- Supports the upper end of a fixed gear pin in a servo's glass-filled nylon cover.
- Datum: the cover's ceiling, at the pin's axis. Up is into the cover.
- The hardened pin is 1.5 mm across and ends 1.65 mm above the ceiling. It slides in blind when the cover is fitted, and its play adds to the steering's.
- A steel pinion turns on the pin. Its end face, 3.1 mm across, stops 0.15 mm below the ceiling and must run against something harder-wearing than the nylon, with about 0.05 mm of end play.
- Side load at stall: 150 N. Keep the pressure on the nylon under 45 MPa.
- Room: 1.5 mm radius to a bearing's seat; the roof's outside is 2.3 mm up.
- Yearly need: 6,000.

In bare nylon the pin would press with 150 / (1.5 × 1.65) = 61 MPa, so the bush has to spread the load. At 2.3 mm across, with 1.7 mm of full diameter in the cover, the pressure is 38 MPa. A larger bush would thin the nylon toward the bearing's seat, which is now about 0.4 mm.

Brass turns and reams easily at this size, and wears well against the steel pinion. The length is 1.9 mm: 1.8 sits in the cover, and 0.1 stands proud as the pinion's thrust face, which leaves 0.05 mm of end play.

The bore is 1.51 mm, held to +0/−0.008, so the pin slides in with little play. A 0.2 mm countersink at the lower end catches the pin during blind assembly. The 0.1 mm chamfer at the other end leads the bush into its press fit.

The part in build123d (millimetres):

```python
"""Pin bush. Z = 0 is its thrust face, 0.1 below the cover's ceiling; +Z is up, into the cover."""

import math
from build123d import *

EDGE_BREAK = 0.2
THRUST_LAND = 0.1
REAMED_PLAY = 0.01
POINT_ANGLE = 118
CENTRE_PIN = (1.5, 14, 15.85)
BUSH_D, BUSH_L = 2.3, 1.9
FOOT = (Align.CENTER, Align.CENTER, Align.MIN)


def pin_seat(d, depth, lead_in):
    """A hole along +Z, with a lead-in and a drill's point."""
    point_l = d / 2 / math.tan(math.radians(POINT_ANGLE / 2))
    with BuildPart(mode=Mode.PRIVATE) as seat:
        with BuildSketch(Plane.XZ):
            Polygon((0, 0), (d / 2 + lead_in, 0), (d / 2, lead_in), (d / 2, depth), (0, depth + point_l), align=None)
        revolve(axis=Axis.Z)
    return seat.part


with BuildPart() as bush:
    Cylinder(BUSH_D / 2, BUSH_L, align=FOOT)
    chamfer(bush.edges().group_by(Axis.Z)[-1], THRUST_LAND)
    add(pin_seat(CENTRE_PIN[0] + REAMED_PLAY, BUSH_L, EDGE_BREAK), mode=Mode.SUBTRACT)

result = bush.part
```
